Grippers bolt to this part, the last turning piece of a 60 kg robot, so its face must follow ISO 9409-1-100-6-M8: 125 mm outside, a 63 H7 centring bore, six M8 on a 100 circle and an 8 H7 pin hole. Eighteen millimetres behind that face is the output of a reducer, with a 90 mm pilot and six M6 on a 78 circle. The reducer's centre is hollow: a sealing cover, 25 mm across and 7 mm thick, is pressed into a through hole in the middle of this part and keeps coolant out of it.

The reducer's fixed case, 104 mm in diameter, comes to 24 mm behind the face; its screw heads, on a 118 circle, come to 33 mm. A hose clamp grips the rim from 3 to 18 mm back, and a 6 mm zeroing pin sits radially 27 mm back, in line with the pin hole. Peak torque is 350 N m, coolant splashes the joint, and 1,200 are made yearly.

Tools are changed often and their threads see the full load, so I choose 42CrMo4 rather than light alloy. The piece is round apart from its holes: it is turned from bar in two chuckings, then drilled on the mill and blackened.

The web between tool and reducer is 18 mm thick, and 12 mm inside the centring bore. Six M6 screws pass through it, with heads sunk 7 mm so that a tool sits flat. They drive by friction: 350 N m at 39 mm radius is 9.0 kN, which at a friction of 0.15 asks 10 kN of each screw. That is about the limit of class 8.8, so they should be 10.9 or better.

Behind the web a skirt reaches back to 32 mm. It clears the fixed case by 1 mm all round and the screw heads by 1 mm, and so shields the reducer's seal from splashes. It also gives the zeroing pin its seat, and the rim enough width for the clamp.

The part in build123d (millimetres):

```python
"""Tool flange."""

import math
from types import SimpleNamespace as Sizes
from build123d import *

HAND = 170  # wrist centre to the flange face
PITCH = {3: 0.5, 4: 0.7, 5: 0.8, 6: 1, 8: 1.25, 10: 1.5, 12: 1.75, 16: 2}
CLEAR = {3: 3.4, 4: 4.5, 5: 5.5, 6: 6.6, 8: 9, 10: 11, 12: 13.5, 16: 17.5, 20: 22}
LEAD_IN = 0.5
GAUGE_GAP = 1.5
GAUGE_REACH = {"A1": 80, "A2": 10, "A3": 80, "A4": 10, "A5": 35, "A6": 10}  # from the machined seat, on which its hexagon is screwed home, to the tip of its pin
NOTCH_PIN = Sizes(d=6, long=8, notch=1.5)
GAUGE_BRACKET = Sizes(thick=8, half=12, tail=5, reach=33, nose=8, screws=((0, -6.5), (0, 6.5)))
A6_REDUCER = Sizes(name="A6 reducer", flange=130, plate=12, spigot=104, back=24, front=26, out=32, carrier=90, pins=58, cranks=0, centre=20,
                   case_bolt=5, case_circle=118, case_count=8, bolt=6, circle=78, angles=range(0, 360, 60), deep=11,
                   kg=3.6, rating="cycloidal reducer, size 120, 140 N m, 57 to 1")
A6_CASE_X = 120
A6_GAUGE = Sizes(x=A6_CASE_X - 10, r=66)
FLANGE_D, FLANGE_CIRCLE, FLANGE_BORE, FLANGE_HOLE, FLANGE_THICK, FLANGE_SKIRT = 125, 100, 63, 25, 32, 9  # ISO 9409-1-100-6-M8
FLANGE_SEAT = HAND - A6_CASE_X - A6_REDUCER.out


def polar(r, angle):
    return r * math.cos(math.radians(angle)), r * math.sin(math.radians(angle))


def ring(circle, count, first=None):
    """Evenly spaced spots on a bolt circle; they straddle the x axis unless the first angle is given."""
    return [polar(circle / 2, (180 / count if first is None else first) + 360 * k / count) for k in range(count)]


def outline(corners):
    """A face through corners (x, y), or (x, y, radius) where they are rounded."""
    points, turns = [Vector(c[0], c[1]) for c in corners], []
    for k, corner in enumerate(corners):
        here = points[k]
        if len(corner) == 2:
            turns.append([here])
            continue
        back, on = (points[k - 1] - here).normalized(), (points[(k + 1) % len(points)] - here).normalized()
        half = math.acos(back.dot(on)) / 2
        reach = corner[2] / math.tan(half)
        turns.append([here + back * reach, here + (back + on).normalized() * corner[2] * (1 / math.sin(half) - 1), here + on * reach])
    edges = []
    for turn, following in zip(turns, turns[1:] + turns[:1]):
        edges += [Edge.make_three_point_arc(*turn)] if len(turn) > 1 else []
        edges += [Edge.make_line(turn[-1], following[0])] if (turn[-1] - following[0]).length > 1e-6 else []
    face = Face(Wire(edges))
    return face if face.normal_at().Z > 0 else -face


def oblong(x0, x1, y0, y1, *radius):
    return [(x0, y0, *radius), (x1, y0, *radius), (x1, y1, *radius), (x0, y1, *radius)]


def sector(r0, r1, first, last):
    inner, outer = ([Vector(polar(r, a)) for a in (first, (first + last) / 2, last)] for r in (r0, r1))
    return Face(Wire([Edge.make_line(inner[0], outer[0]), Edge.make_three_point_arc(*outer), Edge.make_line(outer[2], inner[2]), Edge.make_three_point_arc(*inner[::-1])]))


def disc(d, at=(0, 0)):
    return Face(Wire.make_circle(d / 2, Plane((*at, 0))))


def radial(r, angle, z, about=Plane.XY):
    """The plane that looks outward at that radius, angle and height; its x lies along the axis."""
    return Plane(about.location * Plane((*polar(r, angle), z), x_dir=(0, 0, 1), z_dir=(*polar(1, angle), 0)).location)


def turned(profile, on=Plane.XY, mode=Mode.ADD):
    """Revolves a profile of (radius, z) about the plane's normal."""
    return revolve(on.location * Plane.XZ.location * outline(profile), Axis(on.origin, on.z_dir), mode=mode)


def prism(face, z0, z1, on=Plane.XY, taper=0, mode=Mode.ADD):
    """Extrudes a face from z0 to z1; with a taper it narrows toward z1."""
    return extrude(on.offset(z0).location * (face if z1 > z0 else -face), amount=abs(z1 - z0), taper=taper, mode=mode)


def bore(on, d, depth, spots=((0, 0),), cored=0, above=0, fit=False):
    """A flat-bottomed bore, opened from a hole of the cored size; a fit is H7 and has a lead-in."""
    return Sizes(kind="bore", on=on, spots=spots, d=d, depth=depth, cored=cored, above=above, fit=fit)


def drilled(on, d, depth, spots=((0, 0),), above=0, ream=False, jig=False):
    return Sizes(kind="hole", on=on, spots=spots, d=d, depth=depth, above=above, ream=ream, jig=jig, thread=0)


def tapped(on, thread, deep, spots=((0, 0),), above=0, pitch=None, depth=None, jig=False):
    pitch = pitch or PITCH[thread]
    return Sizes(kind="hole", on=on, spots=spots, d=round(thread - pitch + 0.01, 1), depth=depth or deep + 2.5 * pitch, above=above, ream=False, jig=jig, thread=thread, deep=deep, pitch=pitch)


def notch_seat(gauge_on, axis, depth=NOTCH_PIN.long + 2):
    """The hole for the notch pin that lies under a gauge."""
    return drilled(gauge_on.offset(-GAUGE_REACH[axis] - GAUGE_GAP), NOTCH_PIN.d, depth, above=1, ream=True, jig=True)


def on_bracket(on):
    return Plane(on.location * Pos(GAUGE_BRACKET.reach, 0, GAUGE_BRACKET.thick))


def removed(cut):
    """What one cut takes away, about its own origin."""
    top = cut.above + 0.5
    with BuildPart() as room:
        if cut.kind == "facing":
            prism(outline(oblong(-cut.wide / 2, cut.wide / 2, -cut.high / 2, cut.high / 2, *[10] * abs(cut.walled))) if cut.high else disc(cut.wide), 0, top)
        elif cut.kind == "slot":
            with BuildSketch(Plane.XY.offset(-cut.depth)):
                SlotCenterPoint((Vector(cut.start) + Vector(cut.end)) / 2, cut.end, cut.d)
            extrude(amount=cut.depth + top)
        elif cut.kind == "track":
            prism(sector(cut.inside / 2, cut.d / 2, cut.first, cut.last), 0, top)
        elif cut.kind == "notch":
            prism(outline([(0, -cut.depth), (cut.depth + top, top), (-cut.depth - top, top)]), -cut.long / 2, cut.long / 2, Plane.YZ)
        elif cut.kind == "bore":
            r = cut.d / 2
            turned([(0, -cut.depth), (r, -cut.depth), *([(r, -LEAD_IN), (r + LEAD_IN + top, top)] if cut.fit else [(r, top)]), (0, top)])
        else:
            r, point = cut.d / 2, math.tan(math.radians(31 if cut.jig else 20))
            mouth = [(r, -cut.deep), (cut.thread / 2, -cut.deep), (cut.thread / 2, top)] if cut.thread else [(r, top)]
            turned([(0, -cut.depth - r * point), (r, -cut.depth), *mouth, (0, top)])
    return room.part.solid()


def machine(cuts):
    for cut in cuts.values():
        room = removed(cut)
        add([cut.on.location * Pos(*spot) * room for spot in cut.spots], mode=Mode.SUBTRACT, clean=False)


FLANGE_BOLTS, FLANGE_SUNK = [polar(A6_REDUCER.circle / 2, a) for a in A6_REDUCER.angles], 7
FLANGE_FRONT = [(FLANGE_BORE / 2 + LEAD_IN, 0), (FLANGE_BORE / 2, -LEAD_IN), (FLANGE_BORE / 2, -6), (FLANGE_HOLE / 2, -6)]
FLANGE_RIM = [(FLANGE_D / 2 - 1, 0), (FLANGE_D / 2, -1), (FLANGE_D / 2, 1 - FLANGE_THICK), (FLANGE_D / 2 - 1, -FLANGE_THICK)]
FLANGE_BACK = [(A6_REDUCER.spigot / 2 + 1, -FLANGE_THICK), (A6_REDUCER.spigot / 2 + 1, FLANGE_SKIRT - FLANGE_THICK), (A6_REDUCER.carrier / 2 + LEAD_IN, FLANGE_SKIRT - FLANGE_THICK),
               (A6_REDUCER.carrier / 2, FLANGE_SKIRT + LEAD_IN - FLANGE_THICK), (A6_REDUCER.carrier / 2, -FLANGE_SEAT), (FLANGE_HOLE / 2, -FLANGE_SEAT)]
FLANGE_CUTS = {
    "carrier bolts": drilled(Plane.XY, CLEAR[A6_REDUCER.bolt], FLANGE_SEAT + 1, FLANGE_BOLTS),
    "counterbores": bore(Plane.XY, 11, FLANGE_SUNK, FLANGE_BOLTS),
    "tool threads": tapped(Plane.XY, 8, 12, ring(FLANGE_CIRCLE, 6)),
    "pin hole": drilled(Plane.XY, 8, 9, [(FLANGE_CIRCLE / 2, 0)], ream=True),
    "A6 notch": notch_seat(on_bracket(radial(A6_GAUGE.r, 0, A6_GAUGE.x - HAND)), "A6"),
}

with BuildPart() as flange:
    turned(FLANGE_FRONT[::-1] + FLANGE_RIM + FLANGE_BACK)
    machine(FLANGE_CUTS)

result = flange.part
```
